- The window of an air-line lubricator, through which the user counts oil drops. It also carries the adjusting needle and holds down the drip nozzle.
- Heights are above the ports' axis, all on one vertical axis.
- Body: top face at 19; recess 23.6 mm across and 1.2 deep for a 20 x 1.5 O-ring; below it M20 x 1 down to 12.
- Nozzle: a clear cup, 14 mm across at its foot and 13.5 at its top at 34. Three pads on it reach 35 and must be pressed down. Oil rises round the cup, whose centre hole must stay under the needle.
- Needle: M8 x 0.75, put in from inside, shoulder at 42; it must stop after rising 1.5 mm. Its 5.65 mm head ends at 50 and carries a 4 x 1 O-ring at 46.5 in a 4.2 mm groove. A screwdriver reaches it from above.
- 16 bar, oil, 5 to 45 °C.
- 20,000 a year.

Clear and tough at 16 bar means polycarbonate. A mould seam across the O-ring's face would leak, so the threads sit on unscrewing cores, and only the hexagon's flats lie in slides.

A 25 mm flange covers the recess and squeezes the ring from 1.5 to 1.2 mm. Above it the 21 mm hexagon gives flat windows and a grip for a spanner. Its wall is about 2.5 mm, and 16 bar puts about 6 MPa in it.

The inside starts at 16 mm, leaving the oil a gap of about 1 mm round the cup. The roof at 35 presses on the pads, and three ribs below it centre the cup's top with 0.1 mm of play a side.

The needle's thread ends at 43.5, so its shoulder stops there and pressure can't blow it out. The 5.8 mm bore above squeezes its ring 20%. A moat round this tube keeps the top from being a thick lump that would sink.

The model, in FreeCAD:

```python
"""Sight dome."""

import math
import FreeCAD as App
import Part
from FreeCAD import Vector

DRAFT = 0.6
PLAY = 0.2
TURRET_Z = 19
DOME_FLANGE_D = 25
DOME_FLANGE_Z = 20.5
DOME_D = 22.8
DOME_AF = 21
DOME_RIBS = 16
DOME_RIB_D = 3
DOME_RIB_Z = 35
DOME_TOP_Z = 52
DOME_THREAD = (20, 1)
DOME_END_Z = 13
DOME_ID = 16
DOME_TUBE_D = 11.5
NOZZLE_D = 14
NOZZLE_TOP_Z = 34
NOZZLE_FOOT_Z = 10.15
NEEDLE_D = 5.8
NEEDLE_TOP_Z = 50
NEEDLE_THREAD = (8, 0.75)
NEEDLE_SHOULDER_Z = 42
NEEDLE_TURNS = 2
ORIGIN = Vector(0, 0, 0)
AXIS = Vector(0, 0, 1)


def lean(height, angle=DRAFT):
    """What draft takes off a diameter over that height."""
    return 2 * abs(height) * math.tan(math.radians(angle))


def bend(before, corner, after, radius):
    """Start, middle and end of the arc that rounds a corner."""
    back = (before - corner).normalize()
    ahead = (after - corner).normalize()
    half = back.getAngle(ahead) / 2
    inward = (back + ahead).normalize()
    reach = radius / math.tan(half)
    return [corner + back * reach, corner + inward * (radius / math.sin(half) - radius), corner + ahead * reach]


def turned(*outline):
    """Revolves corners (diameter, z) or (diameter, z, radius) about the z axis."""
    points = [Vector(d / 2, 0, z) for d, z, *_ in outline]
    corners = []
    for i, corner in enumerate(outline):
        if len(corner) == 3:
            corners.append(bend(points[i - 1], points[i], points[(i + 1) % len(points)], corner[2]))
        else:
            corners.append([points[i]])
    edges = []
    for previous, corner in zip(corners[-1:] + corners, corners):
        edges.append(Part.LineSegment(previous[-1], corner[0]).toShape())
        if len(corner) == 3:
            edges.append(Part.Arc(*corner).toShape())
    return Part.Face(Part.Wire(edges)).revolve(ORIGIN, AXIS, 360)


NEEDLE_STOP_Z = NEEDLE_SHOULDER_Z + NEEDLE_TURNS * NEEDLE_THREAD[1]
NOZZLE_TOP_D = NOZZLE_D - lean(NOZZLE_TOP_Z - NOZZLE_FOOT_Z)

d, core, height = DOME_THREAD[0], DOME_D - 1.2, DOME_TOP_Z - DOME_RIB_Z
moat, bottom = core - 3.6, DOME_RIB_Z + 2.5

# hexagon with rounded corners; the seam of the cylinder lies over a flat
corner_r = DOME_AF / 2 / math.cos(math.radians(30))
corners = [Vector(corner_r * math.cos(math.radians(60 * i)), corner_r * math.sin(math.radians(60 * i)), DOME_FLANGE_Z)
           for i in range(6)]
hexagon = Part.Face(Part.makePolygon(corners + corners[:1])).extrude(Vector(0, 0, DOME_RIB_Z - DOME_FLANGE_Z))
rounding = Part.makeCylinder(DOME_D / 2 + 0.2, DOME_RIB_Z - DOME_FLANGE_Z, Vector(0, 0, DOME_FLANGE_Z))
hexagon = hexagon.common(rounding.rotated(ORIGIN, AXIS, 30))

flange = turned((0, DOME_END_Z), (d - 1.2, DOME_END_Z), (d, DOME_END_Z + 0.6), (d, TURRET_Z), (DOME_FLANGE_D, TURRET_Z),
                (DOME_FLANGE_D, DOME_FLANGE_Z, 0.7), (0, DOME_FLANGE_Z))
cap = Part.makeCone(core / 2, (core - lean(height)) / 2, height, Vector(0, 0, DOME_RIB_Z))

# the rib starts on the -x side, so that its seam faces the axis
rib = Part.makeCone(DOME_RIB_D / 2, (DOME_RIB_D - lean(height)) / 2, height,
                    Vector(-(DOME_D - DOME_RIB_D) / 2, 0, DOME_RIB_Z))
ribs = [rib.rotated(ORIGIN, AXIS, i * 360 / DOME_RIBS) for i in range(DOME_RIBS)]
dome = hexagon.multiFuse([flange, cap] + ribs).removeSplitter()

dome = dome.cut(turned((DOME_TUBE_D, bottom, 0.8), (moat, bottom, 0.8), (moat + lean(height), DOME_TOP_Z),
                       (DOME_TUBE_D - lean(height), DOME_TOP_Z)))
dome = dome.cut(turned(
    (0, DOME_END_Z), (DOME_ID, DOME_END_Z), (DOME_ID - lean(DOME_RIB_Z - DOME_END_Z), DOME_RIB_Z, 0.8), (NEEDLE_THREAD[0], DOME_RIB_Z),
    (NEEDLE_THREAD[0], NEEDLE_STOP_Z), (NEEDLE_D + 0.6, NEEDLE_STOP_Z), (NEEDLE_D, NEEDLE_STOP_Z + 0.8),
    (NEEDLE_D, NEEDLE_TOP_Z - 1), (NEEDLE_D + 2, NEEDLE_TOP_Z), (NEEDLE_D + 2.2, DOME_TOP_Z), (0, DOME_TOP_Z)))

# ribs that centre the nozzle under the needle
guide = (NOZZLE_TOP_D + PLAY) / 2
outline = [Vector(x, -0.6, z) for x, z in ((guide, DOME_RIB_Z), (guide + 0.05, DOME_RIB_Z - 4),
                                           (DOME_ID / 2, DOME_RIB_Z - 7), (DOME_ID / 2, DOME_RIB_Z))]
guide_rib = Part.Face(Part.makePolygon(outline + outline[:1])).extrude(Vector(0, 1.2, 0))
dome = dome.multiFuse([guide_rib.rotated(ORIGIN, AXIS, angle) for angle in (0, 120, 240)]).removeSplitter()

result = dome
Part.show(result)
```
